A robot lawn mower sets its cutting height with a motor-driven upright screw. This part rides on the screw's nut, and the cutting deck rests on it. Datum: screw axis and the top of the nut's flange; y rearward.
- Nut: flange 22 mm wide below z 0, barrel 10.2 mm up to z 11.5, M3 threads at x ±8.
- The deck's flange lies on z 7, forward of y −14; it is 24 mm wide at that edge and widens forward. It weighs 18 N and must be free to lift off.
- An 8 mm guide rod at y 30 keeps the part from turning.
- Stroke 50 mm. At its lowest, a steel plate is 8 mm below z 0; at its highest, another is 27 mm above. The part must end the stroke on both, against 120 N.
- A magnet, 6 × 3 mm, faces a 4 mm high switch on the lower plate at x 22.
- Dry, inside the case. 30,000 a year.

The load is small, but the part joins five things, so moulding in PA6-GF30 pays: every seat comes out of one tool. The body is 7 mm high, with a 3 mm floor and 2 mm walls and ribs above it, stiff without thick lumps.

A flat tongue reaches forward to y −26, and the deck simply lies on it. A 10.4 mm hole takes the nut's barrel and two holes its screws. At the back an eye of 8.3 mm slides on the rod.

Two places are shaped to spare the mould. The outline's rear corners lie at x ±5, y 36.5, with a radius of 6 mm, so that the eye's own wall, over 2 mm thick, closes the end. With corners at x ±8, y 38 the pockets would narrow to 0.6 mm beside the eye's 13 mm boss, 4 mm deep, and run out to nothing behind it; steel so thin breaks in the tool. An 8 mm boss over the magnet would leave such slivers too, so there is none; the floor, 3.5 mm thick over the magnet, is enough there.

Two pins end the stroke, one 8 mm down and one up to z 27. They are 4 mm thick at the tip, so 120 N presses with under 10 MPa. The long one, taken as free over 24 mm, would buckle near 270 N.

The magnet's pocket stands 3.5 mm below the body, which brings it within 0.5 mm of the switch at the bottom of the stroke.

CAD program (OpenSCAD, mm):

```openscad
// Lift fork. Its two pins end the stroke, on the lift plate and under the rod bridge.

$fn = 96;
eps = 0.01;

DRAFT = 1.5;
FINE_DRAFT = 0.7;
DECK_Y = 195;
CUT_HEIGHT = 50;
CUT_RANGE = [20, 70];
CUP_TOP = 139;
LIFT_Y = 272;
LIFT_PLATE_Z = 142;
FORK_T = 7;
ROD_X = 68;
ROD_D = 8;
BRIDGE_Z = 229;
SHEET_T = 2;
RODS = [[-ROD_X, DECK_Y], [ROD_X, DECK_Y], [0, LIFT_Y + 30]];
NUT_SCREW_R = 8;
HOME_X = 22;
HOME_MAGNET = 3.5;
FORK_Z = CUT_HEIGHT + CUP_TOP - FORK_T;
LIFT_RANGE = [for (height = CUT_RANGE) height - CUT_HEIGHT];
FORK_FOOT = FORK_Z + LIFT_RANGE[0] - LIFT_PLATE_Z - SHEET_T;
FORK_HEAD = BRIDGE_Z - FORK_Z - LIFT_RANGE[1];

// How far a drafted wall moves over that height.
function lean(height, angle = DRAFT) = abs(height) * tan(angle);

function xy(p) = [p[0], p[1]];
function unit(v) = v / norm(v);

// The arc of one rounded corner p, between the edge directions a and b.
function corner(p, a, b, inset) =
    let (
        turn = atan2(a[0] * b[1] - a[1] * b[0], a * b),
        side = sign(turn),
        r = p[2] - inset * side,
        tip = xy(p) + [-a[1] - b[1], a[0] + b[0]] * inset / (1 + a * b),
        centre = tip - a * r * tan(abs(turn) / 2) + [-a[1], a[0]] * side * r,
        heading = atan2(a[1], a[0]),
        steps = $fn / 4
    )
    [for (k = [0 : steps])
        let (h = heading + turn * k / steps)
        centre + side * r * [sin(h), -cos(h)]];

// A counterclockwise outline of [x, y, radius] corners, its edges moved in by inset.
function outline(points, inset = 0) =
    let (n = len(points))
    [for (k = [0 : n - 1])
        let (
            p = points[k],
            a = unit(xy(p) - xy(points[(k + n - 1) % n])),
            b = unit(xy(points[(k + 1) % n]) - xy(p))
        )
        each corner(p, a, b, inset)];

// The outline at the level wide, drawn in by the draft at narrow.
module drafted(points, wide, narrow, inset = 0) {
    low = min(wide, narrow);
    high = max(wide, narrow);
    bottom = outline(points, inset + lean(low - wide));
    top = outline(points, inset + lean(high - wide));
    n = len(bottom);
    polyhedron(
        points = concat(
            [for (p = bottom) [p[0], p[1], low]],
            [for (p = top) [p[0], p[1], high]]
        ),
        faces = concat(
            [[for (i = [0 : n - 1]) i]],
            [[for (i = [n - 1 : -1 : 0]) n + i]],
            [for (i = [0 : n - 1]) [i, n + i, n + (i + 1) % n]],
            [for (i = [0 : n - 1]) [i, n + (i + 1) % n, (i + 1) % n]]
        ),
        convexity = 6
    );
}

module rod(d, a, b) {
    translate([0, 0, min(a, b)])
        cylinder(d = d, h = abs(b - a));
}

// A boss or pin of diameter d at its tip, thicker toward its root.
module post(d, tip, root, angle = FINE_DRAFT) {
    thick = d / 2 + lean(root - tip, angle);
    translate([0, 0, min(tip, root)])
        cylinder(
            h = abs(root - tip),
            r1 = tip < root ? d / 2 : thick,
            r2 = tip < root ? thick : d / 2
        );
}

module block(x0, x1, y0, y1, z0, z1) {
    translate([x0, y0, z0])
        cube([x1 - x0, y1 - y0, z1 - z0]);
}

// Copies of a round feature at those points.
module at(points) {
    for (p = points)
        translate([p[0], p[1], 0])
            children();
}

NUT_SCREWS = [[-NUT_SCREW_R, 0], [NUT_SCREW_R, 0]];
// The eye's own wall closes the rear end: pockets round it would leave slivers of steel in the mould
FORK_PLAN = [
    [-13, -26, 4], [13, -26, 4], [13, -7, 2],
    [HOME_X + 6, -7, 4], [HOME_X + 6, 7, 4], [13, 7, 2],
    [5, 36.5, 6], [-5, 36.5, 6], [-13, 7, 10]
];

eye = [[0, RODS[2][1] - LIFT_Y]];

module pockets() {
    difference() {
        drafted(FORK_PLAN, FORK_T + eps, 3, inset = 2 - lean(eps));
        rod(14.5, 0, 9);
        at(NUT_SCREWS) rod(7, 0, 9);
        at(eye) rod(13, 0, 9);
        block(-30, 30, -1, 1, 0, 9);
        block(-1, 1, -30, 30, 0, 9);
    }
}

module fork() {
    difference() {
        union() {
            difference() {
                drafted(FORK_PLAN, 0, FORK_T);
                pockets();
            }
            at([[0, -18]]) post(4, -FORK_FOOT, 1);
            at([[0, 17]]) post(4, FORK_HEAD, 1);
            at([[HOME_X, 0]]) post(9.4, -HOME_MAGNET, 1);
        }
        rod(10.4, -eps, 9);
        at(eye) rod(ROD_D + 0.3, -eps, 9);
        at(NUT_SCREWS) rod(3.3, -eps, FORK_T + eps);
        at([[HOME_X, 0]]) {
            rod(6.1, -HOME_MAGNET - eps, 3 - HOME_MAGNET);
            rod(4, -1, FORK_T + eps);
        }
    }
}

fork();
```
